Two of these keys sit on the far edge of a remote, under the index fingers. Measure outward along the switch's axis, from the switch's pins.

- Switch: front face at 2.6 mm; round button 3.5 mm in diameter, tip at 5.85 mm; 0.25 mm travel, 1.6 N. Its board can shift 0.2 mm either way along the axis, by the play of its screws.
- Case wall: leans in by 1.5° toward the top. On the axis its inner face is at 9.85 mm and its outer at 11.5 mm; at the opening's upper edge the inner face is at 9.7 mm. The opening is 9.6 mm high, centred on the axis, and 12 mm wide at its top, 13 mm at its bottom.
- A phone held on the remote has its edge at 29.7 mm. A finger has to fit between it and the key.

The key is pushed onto the switch first; the case then closes over it and must keep it from coming out. Clean indoor and outdoor use, 200,000 a year.

Reach and finger room pull against each other: the key should stand out far enough to find, yet leave space before the phone. I end it at 18 mm, which is 6.5 mm outside the wall and leaves 11.7 mm for the finger.

At the wall the body is about 11.5 mm wide, some 0.25 mm clear of the opening on each side at the top and 0.75 mm at the bottom, and it narrows to 5.8 mm at the tip. A flange inside, its outer face at 9.2 mm, laps the opening by 0.8 mm above and below. It keeps the key in, and its upper edge has 0.5 mm to spare before the leaning wall, or 0.3 mm with the board 0.2 mm outward. With its face at 9.6 mm it would have only 0.1 mm to spare, and with the board outward the closed case would hold the key pressed by 0.1 mm of the switch's 0.25 mm.

A 6 mm tube grips the last 2 mm of the button with crush ribs, and a block behind it ties it to the body above and below.

The inner part is a shell with 1.2 mm walls. The outer part is closed, with a central core hole of 2.8 mm to thin it. Material is moulded ABS, parted at the hidden flange.

The model, in CadQuery:

```python
"""Shoulder key. Its origin lies on its switch's axis, at the pins; z points out of the case, y up from the board."""

import math
import cadquery as cq

WALL = 1.2
RIB = 1.1
DRAFT = 1
PLAY = 0.1
CRUSH, CRUSH_R = 0.2, 0.3  # half-round crush ribs: their interference on the diameter, and their radius
SWITCH_BUTTON = 3.5
REMOTE = [(56, -40, 3), (75, -30.5, 3), (76.3, 25, 6), (62.5, 38, 12)]
REMOTE_WALL = 1.6
SHOULDER_KEY = (11.6, 9.2)
SHOULDER_TIP = 5.8
SHOULDER_OUT = 6.3
SIDE_SWITCH_Y = -28.3
SIDE_SWITCH_TIP = 5.85
SIDE_SWITCH_GRIP = 2


def tan(degrees):
    return math.tan(math.radians(degrees))


def outline(width, height, z=0, inset=0):
    """A closed wire round a rectangle with corners of radius 1, set in by inset."""
    x, y, r = width / 2 - inset, height / 2 - inset, max(1 - inset, 0.2)
    m = r * (1 - math.sqrt(0.5))
    return (
        cq.Workplane("XY", origin=(0, 0, z))
        .moveTo(-x, -y + r)
        .threePointArc((-x + m, -y + m), (-x + r, -y))
        .lineTo(x - r, -y)
        .threePointArc((x - m, -y + m), (x, -y + r))
        .lineTo(x, y - r)
        .threePointArc((x - m, y - m), (x - r, y))
        .lineTo(-x + r, y)
        .threePointArc((-x + m, y - m), (-x, y - r))
        .close()
        .val()
    )


def turned(profile):
    return cq.Workplane("XZ").polyline(profile).close().revolve(360, (0, 0, 0), (0, 1, 0))


def ribbed_bore(d, z0, z1):
    """A press seat for a round of diameter d: a clear hole with four crush ribs, which lead in from its mouth at z0."""
    r = (d - CRUSH) / 2 + CRUSH_R
    hole = turned([(0, z0), (r + 0.15, z0), (r, z0 + 0.15), (r, z1), (0, z1)])
    rib = turned([(0, z0 + 0.25), (CRUSH_R / 3, z0 + 0.25), (CRUSH_R, z0 + 0.7), (CRUSH_R, z1 + 1), (0, z1 + 1)]).val()
    ribs = cq.Workplane("XY").polarArray(r, 45, 360, 4).eachpoint(lambda loc: rib.moved(loc))
    return hole.cut(ribs)


REMOTE_TOP_EDGE = REMOTE[0][1]

(wide, high), wall = SHOULDER_KEY, SIDE_SWITCH_Y - REMOTE_TOP_EDGE
flange, tip = wall - REMOTE_WALL - 0.9, wall + SHOULDER_OUT  # the flange stays clear of the leaning wall when the board shifts outward


def body(inset):
    return cq.Solid.makeLoft(
        [
            outline(wide, high, flange - RIB - inset, inset),
            outline(wide - 0.2, high - 2 * PLAY, wall + 0.5, inset),
            outline(SHOULDER_TIP, high - 2 * 0.4, tip - inset, inset),
        ],
        True,
    )


rim = cq.Solid.makeLoft(
    [
        outline(wide + 1.2, high + 2, flange - RIB),
        outline(wide + 1.2, high + 2, flange, RIB * tan(DRAFT)),
    ],
    True,
)

# A tube from the key down onto its switch's button
foot, top = SIDE_SWITCH_TIP - SIDE_SWITCH_GRIP, wall + 1.5
stem = turned([(0, foot), (3, foot), (3 + (top - foot) * tan(0.6), top), (0, top)])
stem = stem.cut(ribbed_bore(SWITCH_BUTTON, foot, SIDE_SWITCH_TIP))

web = (
    cq.Workplane("XY", origin=(0, 0, flange - RIB))
    .rect(6.2, high - 1.6)
    .extrude(top - flange + RIB, taper=-0.6)
)

tip_fill = (
    cq.Workplane("XY", origin=(0, 0, wall + 1))
    .rect(2 * wide, 2 * high)
    .extrude(tip - wall - 1)
    .intersect(cq.Workplane(obj=body(WALL / 2)))
)

bore_depth = tip - WALL - SIDE_SWITCH_TIP
bore = turned([
    (0, SIDE_SWITCH_TIP),
    (1.4, SIDE_SWITCH_TIP),
    (1.4 - bore_depth * tan(0.6), tip - WALL),
    (0, tip - WALL),
])

result = (
    cq.Workplane(obj=body(0))
    .union(cq.Workplane(obj=rim))
    .cut(cq.Workplane(obj=body(WALL)))
    .union(stem)
    .union(web)
    .union(tip_fill)
    .cut(bore)
)
```
